Three of these hold a brake's fixed plate off its magnet body and so set the air gap.

- Between plate and body lie a friction disc 5.0 thick, an armature 4.8 thick, and a gap that must be 0.15 ±0.045 when new. Disc and armature already use ±0.035 of that.
- An M4 screw passes through each spacer and clamps it between two flat faces.
- Each stands 36 mm from the brake's axis. The friction disc, 63 across with 0.2 of side play, turns inside them.
- The armature is slotted to slide along the spacers, and leans on them with 5 N m in all. The fixed plate passes another 5 N m through the clamped joints.
- Dry, with brake dust; 36,000 a year.

Length is what matters here: 5.0 + 4.8 + 0.15 = 9.95 mm, and only ±0.01 mm is left for this piece. A plain ring is pressed and sintered, then ground on both end faces to that length. At 36,000 a year this wastes less metal than turning from bar.

The bore is 4.2 mm, 0.1 mm a side round the screw. The outside is 7.4 mm. At 36 mm from the axis it stands 36 - 3.7 - 31.5 = 0.8 mm clear of the disc's rim, well over the disc's side play.

The ring's section is 29 mm², which takes the screw's clamping force. The side loads are small: armature and plate each put 5 N m / 0.036 m / 3 = 46 N on a spacer.

The model, in CadQuery:

```python
"""Brake spacer."""

import cadquery as cq

AIR_GAP = 0.15
ARMATURE_T = 4.8
DISC_T = 5
SPACER_BORE, SPACER_D, SPACER_H = 4.2, 7.4, AIR_GAP + ARMATURE_T + DISC_T

result = (
    cq.Workplane("XY")
    .circle(SPACER_D / 2)
    .circle(SPACER_BORE / 2)
    .extrude(SPACER_H)
)
```
